This end of a robot arm carries customers' grippers and a small circuit board. Heights are from its tool face, which follows ISO 9409-1-80-6-M8: six M8 threads on 80 mm, an 8 mm pin hole on the same circle and a 50 mm pilot bore. At the other end, the wrist's steel nose, 87.9 mm in diameter, enters from a rim at 72 mm and stops at 54 mm. It has eight radial M4 threads at 63 mm height, 45° apart from 22.5°, the first shifted by 6°, under a flush 0.6 mm band. The board is 80 mm across and rests at 43 mm on three M3 screws on a 72 mm circle. Its lights shine out through a clear ring, 6 mm wide and 3 mm deep, flush at 100 mm diameter and centred at 47 mm. An M12×1 connector leaves sideways. The load is 30 kg, with up to 175 N m from the wrist. 500 a year; splashes.

Nearly every feature is round about one axis, so I turn the part from 6061-T6 bar, to 100 mm in diameter and 72 mm long. A casting would need the same cuts and a pattern as well.

The inside steps down from the wrist end. An 88 mm socket comes first, then an 82 mm room for the board, then a 62 mm room for the connector's wires. A 10 mm web remains between that room and the pilot bore, which is 6 mm deep. The 62 mm step leaves a shoulder for the board and solid metal round the tool screws. Their threads are blind and 14 mm long. At 175 N m a screw sees 4 × 175 / (6 × 0.08) = 1.5 kN.

Six 4 mm holes lead light from the board's room into the ring's groove. The connector sits 29 mm above the tool face on a flat spot, clear of the M8 hole below it. Tumbling breaks the edges that people may touch, and anodising protects the surface.

CAD program (OpenSCAD, mm):

```openscad
// Tool flange. The tool face is at z = -140 and the wrist is toward +z, so a height above that face is z + 140.

$fn = 96;
FN_BODY = 288;
eps = 0.01;

KEY_ANGLE = 6;  // one radial screw of each socket stands so far off its pitch, so that the joint goes together one way only
BAND_T = 0.61;
HEAD_SUNK = 0.7;  // a radial screw's head lies so far under its seat
POST_ANGLES = [60, 180, 300];
SUNK_HEAD = 2.24;  // ISO 10642, times the thread
POINT = 0.3;  // a 118 degree drill's point, times its diameter

// Wrist
band_r = 50;
band_w = 18;
reach = 68;  // origin to the seam on the output side
socket_r = 44;
seat_r = band_r - BAND_T;
rim = -reach;
floor_z = rim - band_w;
radial_count = 8;
radial_thread = 4;
radial_clearance = 4.5;

TOOL_FACE = -140;
// ISO 9409-1-80-6-M8
TOOL_CIRCLE = 40;
TOOL_PILOT = 25;
TOOL_SCREW = 8;
TOOL_ANGLES = [30:60:330];
LIGHT_Z = -93;
LIGHT_W = 6;
LIGHT_T = 3;
LIGHT_HOLES = 6;
TOOL_BOARD_Z = -97;
TOOL_BOARD_R = 40;
TOOL_BOARD_CIRCLE = 36;
TOOL_ROOM_R = 31;
TOOL_ROOM_Z = -124;
TOOL_ROOM_ROUND = 1;
TOOL_SOCKET_Z = -111;
TOOL_SOCKET_ANGLE = 30;
TOOL_SOCKET_SEAT = 48.5;

// Holes start at the origin and go up along z.
module hole(d, depth) {
    translate([0, 0, -eps]) cylinder(d = d, h = depth + eps);
}

// depth is that of the full diameter
module blind_hole(d, depth) {
    rotate_extrude()
        polygon([[0, -eps], [d / 2, -eps], [d / 2, depth], [0, depth + POINT * d]]);
}

module tapped_blind(thread, length, pitch, tap_drill) {
    hole(thread, length);
    blind_hole(tap_drill, length + ceil(3 * pitch));
}

module sunk_hole(d, depth, sink) {
    hole(d, depth);
    translate([0, 0, -1])
        cylinder(r1 = sink / 2 + 1, r2 = d / 2, h = 1 + (sink - d) / 2);
}

// Points a hole from radius r toward the axis.
module radial(r, z, angle) {
    rotate([0, 0, angle]) translate([r, 0, z]) rotate([0, -90, 0]) children();
}

module polar(r, angle, z) {
    rotate([0, 0, angle]) translate([r, 0, z]) children();
}

// Radial screws under the band of a socket that opens toward +z.
module socket_holes() {
    for (k = [0:radial_count - 1])
        radial(seat_r, rim - band_w / 2, (k + 0.5) * 360 / radial_count + (k == 0 ? KEY_ANGLE : 0))
            sunk_hole(radial_clearance, seat_r - socket_r + 1, SUNK_HEAD * radial_thread + 2 * HEAD_SUNK);
}

module tool_outline() {
    board_r = TOOL_BOARD_R + 1;
    polygon(concat(
        [
            [0, TOOL_FACE + 6],
            [TOOL_PILOT, TOOL_FACE + 6],
            [TOOL_PILOT, TOOL_FACE + 0.5], [TOOL_PILOT + 0.5, TOOL_FACE],
            [band_r - 1.5, TOOL_FACE], [band_r, TOOL_FACE + 1.5],
            [band_r, floor_z],
            // From the band's shoulder over the rim to the socket's floor
            [seat_r, floor_z],
            [seat_r, rim - 0.3], [seat_r - 0.3, rim],
            [socket_r + 0.8, rim], [socket_r, rim - 0.8],
            [socket_r, floor_z],
            [board_r + 0.5, floor_z], [board_r, floor_z - 0.5],
            [board_r, TOOL_BOARD_Z],
            [TOOL_ROOM_R + 0.5, TOOL_BOARD_Z], [TOOL_ROOM_R, TOOL_BOARD_Z - 0.5]
        ],
        [for (k = [0:16]) let (a = -90 * k / 16)
            [TOOL_ROOM_R - TOOL_ROOM_ROUND + TOOL_ROOM_ROUND * cos(a),
             TOOL_ROOM_Z + TOOL_ROOM_ROUND + TOOL_ROOM_ROUND * sin(a)]],
        [[0, TOOL_ROOM_Z]]
    ));
}

module light_groove() {
    rotate_extrude($fn = FN_BODY)
        translate([band_r - LIGHT_T, LIGHT_Z - LIGHT_W / 2])
            square([LIGHT_T + 1, LIGHT_W]);
}

module tool_face_holes() {
    for (a = TOOL_ANGLES)
        polar(TOOL_CIRCLE, a, TOOL_FACE)
            tapped_blind(TOOL_SCREW, 14, pitch = 1.25, tap_drill = 6.8);
    // Dowel
    polar(TOOL_CIRCLE, 0, TOOL_FACE) blind_hole(8, 10);
}

module tool_board_threads() {
    for (a = POST_ANGLES)
        polar(TOOL_BOARD_CIRCLE, a, TOOL_BOARD_Z)
            rotate([180, 0, 0]) tapped_blind(3, 7, pitch = 0.5, tap_drill = 2.5);
}

module tool_side_holes() {
    // Spot face and thread of the tool's socket
    radial(band_r, TOOL_SOCKET_Z, TOOL_SOCKET_ANGLE) hole(19, band_r - TOOL_SOCKET_SEAT);
    radial(TOOL_SOCKET_SEAT, TOOL_SOCKET_Z, TOOL_SOCKET_ANGLE) hole(12, 19);
    // Lights
    for (k = [0:LIGHT_HOLES - 1])
        radial(band_r - LIGHT_T, LIGHT_Z, (k + 0.5) * 360 / LIGHT_HOLES) hole(4, 7);
    socket_holes();
}

module tool_flange() {
    difference() {
        rotate_extrude($fn = FN_BODY) tool_outline();
        light_groove();
        tool_face_holes();
        tool_board_threads();
        tool_side_holes();
    }
}

tool_flange();
```
